- Covers the position coder on the rear end of a robot's servo motor, and marks the motors by its red colour.
- The motor's end is a regular octagon, 174 mm across flats. Four M4 threads, 12 deep, lie on a 164 circle, each 5 mm inside the middle of every second flat.
- The coder stands on the end's centre, 84 across and 28 high, and must not be touched when the cover is knocked.
- One of the motors is lifted out under the robot's arm, so the cover may stand no more than 55 mm beyond the motor's end.
- Weld spatter, oil and knocks from tools. It must not keep burning.
- Fitters take it off with an ordinary key, from behind.
- Three per robot: 3,000 a year.

At 3,000 a year of one shape, a mould pays, and the red can be in the plastic instead of in paint that chips. PC-ABS takes knocks, and its V0 grade goes out by itself after a spark.

The cap is a twelve-sided cup, 50 high with an even 3 mm wall. Inside it is 47 deep, which leaves 19 mm over the coder. The sides draw in by 3°, so it leaves a simple two-part mould, and the top edge is chamfered.

A rim 4 thick and 178 across flats covers the motor's end except for its eight corners. It carries four 4.5 mm screw holes. Above each hole the wall folds inward into a flute, 11 wide at the rim and wider toward the top. A key reaches the screw straight from behind, the wall stays even, and no slide is needed in the mould.

CAD program (build123d, mm):

```python
"""Main cap."""

import math
from build123d import *

CLEAR = {3: 3.4, 4: 4.5, 5: 5.5, 6: 6.6, 8: 9, 10: 11, 12: 14, 16: 17.5, 20: 22}
BIG_KEY = (10, 8, 40, 5)
MAIN_MOTOR = dict(flange=176, thick=20, pilot=114.3, circle=200, screw=12, body=176, long=265, cap=50, shaft=35, shoulder=6, tip=10, key=BIG_KEY,
                  plugs=("Motor plug", "Main plug"))
CAP_WALL = 3
CAP_RIM = 4
ON_PLANE = (Align.CENTER, Align.CENTER, Align.MIN)
FLIP = Rot(180, 0, 0)


def ring(radius, count, z=0, start=0):
    """Places round a circle: evenly spaced, or at the listed angles."""
    angles = count if isinstance(count, tuple) else [start + 360 * k / count for k in range(count)]
    return [Rot(0, 0, a) * Pos(radius, 0, z) for a in angles]


def disc(d, z0, z1, mode=Mode.ADD):
    with Locations((0, 0, z0)):
        Cylinder(d / 2, z1 - z0, align=ON_PLANE, mode=mode)


def bore(d, z0, z1):
    disc(d, z0, z1, Mode.SUBTRACT)


def boss(d, z0, z1, mode=Mode.ADD, draft=2):
    """A cast round that is d across at z1 and grows toward z0."""
    with Locations((0, 0, z0)):
        Cone(d / 2 + (z1 - z0) * math.tan(math.radians(draft)), d / 2, z1 - z0, align=ON_PLANE, mode=mode)


def cap_screws(motor, z=0):
    return ring(motor["body"] / 2 - 6, 4, z, 45)


def cap_body(motor, wall=0):
    """A twelve-sided cup with a flute for each screw; with a wall, the room in it."""
    with BuildPart() as cup:
        with BuildSketch():
            RegularPolygon(motor["body"] / 2 - 4 - wall, 12, major_radius=False, rotation=0)
        extrude(amount=motor["cap"] - wall, taper=3)
        chamfer(cup.edges().group_by(Axis.Z)[-1], 4 - wall / 2)
        with Locations([p * FLIP for p in cap_screws(motor)]):
            boss(11 + 2 * wall, -motor["cap"], 0, Mode.SUBTRACT)
    return cup.part


motor = MAIN_MOTOR

with BuildPart() as cap:
    with BuildSketch():
        RegularPolygon(motor["body"] / 2 + 1, 12, major_radius=False, rotation=0)
    extrude(amount=CAP_RIM, taper=2)
    add(cap_body(motor))
    add(cap_body(motor, CAP_WALL), mode=Mode.SUBTRACT)
    with Locations(cap_screws(motor)):
        bore(CLEAR[4], 0, CAP_RIM)

result = cap.part
```
